Stylists wear hairdressing shears for hours, and bare steel rings chafe. Design the soft lining that goes into each ring.

Take the ring's mid-plane and the centre of its eye as datum. The eye is an oval of 21.8 x 18.6 mm at mid-plane, with side arcs of 12.3 mm radius and end arcs of 8.4 mm. The steel is 5.2 mm thick. Its walls open by 5 degrees toward both faces, and its edges are rounded to 1.1 mm. The ring's outside measures 27.8 x 24.6 mm, and the lining must stay within that.

A finger of 17 x 14 mm must pass once the lining is fitted. The lining must not turn or come out as the finger pulls, yet the stylist should be able to change it without tools. It meets sweat, water, oil and disinfectant wipes. Each pair of shears takes two, so we need 40,000 a year.

An elastic grommet does the whole job without glue or tools: pinch it, push it in and let it spring out. It is injection moulded in TPE, with two side cores forming the outer groove.

The groove copies the steel's draft and rounded edges but is 0.3 mm larger all round, so the fitted grommet is always squeezed and doesn't rattle. The oval shape stops it turning. The lips stand about 1 mm past the groove's floor and are at least 0.6 mm thick: enough to hold, and still soft enough to fold through the eye.

The bore is 19.4 x 16.2 mm as moulded and about 18.8 x 15.6 mm when squeezed in, so the finger passes. Its ends are rounded to 1.8 mm where the skin bears. The bore is narrowest at mid-height and opens both ways, which lets the two mould halves draw apart. The overall thickness is 6.4 mm, so the lining stands 0.6 mm above each face of the steel.

The part in FreeCAD (millimetres):

```python
"""Ring insert."""

import math

import FreeCAD as App
import Part
from FreeCAD import Vector

HALF = 2.6  # thickness of a blade at the pivot; shanks and rings have twice that
DRAFT = 5  # of the forging's walls
ROUND = 1.1
EYE_SIDE_R, EYE_END_R, EYE_SHIFT = 12.3, 8.4, 3  # the metal's opening, under the insert
RING_WALL = 3
INSERT_HALF, INSERT_WALL, INSERT_LIP, BORE_ROUND, LIP_ROUND = 3.2, 1.2, 1.5, 1.8, 0.25
INSERT_SQUEEZE = 0.3  # its groove is this much larger all round than the forged eye

ORIGIN = Vector(0, 0, 0)
Z = Vector(0, 0, 1)


def drafted(inner, outer, inner_round, outer_round, half=HALF):
    """A ring's section, drafted to both sides of the parting; x is measured outward from the eye."""
    lean = half * math.tan(math.radians(DRAFT))
    corners = [
        (Vector(inner, 0, 0), 0),
        (Vector(inner + lean, 0, half), inner_round),
        (Vector(outer - lean, 0, half), outer_round),
        (Vector(outer, 0, 0), 0),
        (Vector(outer - lean, 0, -half), outer_round),
        (Vector(inner + lean, 0, -half), inner_round),
    ]
    edges = []
    last = corners[0][0]
    for i in range(1, len(corners)):
        point, radius = corners[i]
        if radius == 0:
            edges.append(Part.LineSegment(last, point).toShape())
            last = point
            continue
        back = (corners[i - 1][0] - point).normalize()
        ahead = (corners[(i + 1) % len(corners)][0] - point).normalize()
        half_angle = back.getAngle(ahead) / 2
        reach = radius / math.tan(half_angle)
        start = point + back * reach
        end = point + ahead * reach
        middle = point + (back + ahead).normalize() * (radius / math.sin(half_angle) - radius)
        edges.append(Part.LineSegment(last, start).toShape())
        edges.append(Part.Arc(start, middle, end).toShape())
        last = end
    edges.append(Part.LineSegment(last, corners[0][0]).toShape())
    return Part.Face(Part.Wire(edges))


def oval(section):
    """A section carried round a ring's eye."""
    # the side and end arcs of the eye meet at this angle from the x axis
    meet = math.asin(EYE_SHIFT / (EYE_SIDE_R - EYE_END_R))
    angle = math.degrees(meet)
    side = (
        section.translated(Vector(EYE_SIDE_R, 0, 0))
        .rotated(ORIGIN, Z, angle)
        .revolve(ORIGIN, Z, 180 - 2 * angle)
        .translated(Vector(0, -EYE_SHIFT, 0))
    )
    end = (
        section.translated(Vector(EYE_END_R, 0, 0))
        .rotated(ORIGIN, Z, -angle)
        .revolve(ORIGIN, Z, 2 * angle)
        .translated(Vector((EYE_SIDE_R - EYE_END_R) * math.cos(meet), 0, 0))
    )
    return side.multiFuse(
        [end, side.rotated(ORIGIN, Z, 180), end.rotated(ORIGIN, Z, 180)]
    ).removeSplitter()


metal_section = drafted(INSERT_SQUEEZE, 2 * RING_WALL, ROUND, ROUND)
insert_section = drafted(-INSERT_WALL, INSERT_LIP, BORE_ROUND, LIP_ROUND, INSERT_HALF)

result = oval(insert_section.cut(metal_section).Faces[0])  # the groove that snaps over the ring
Part.show(result)
```
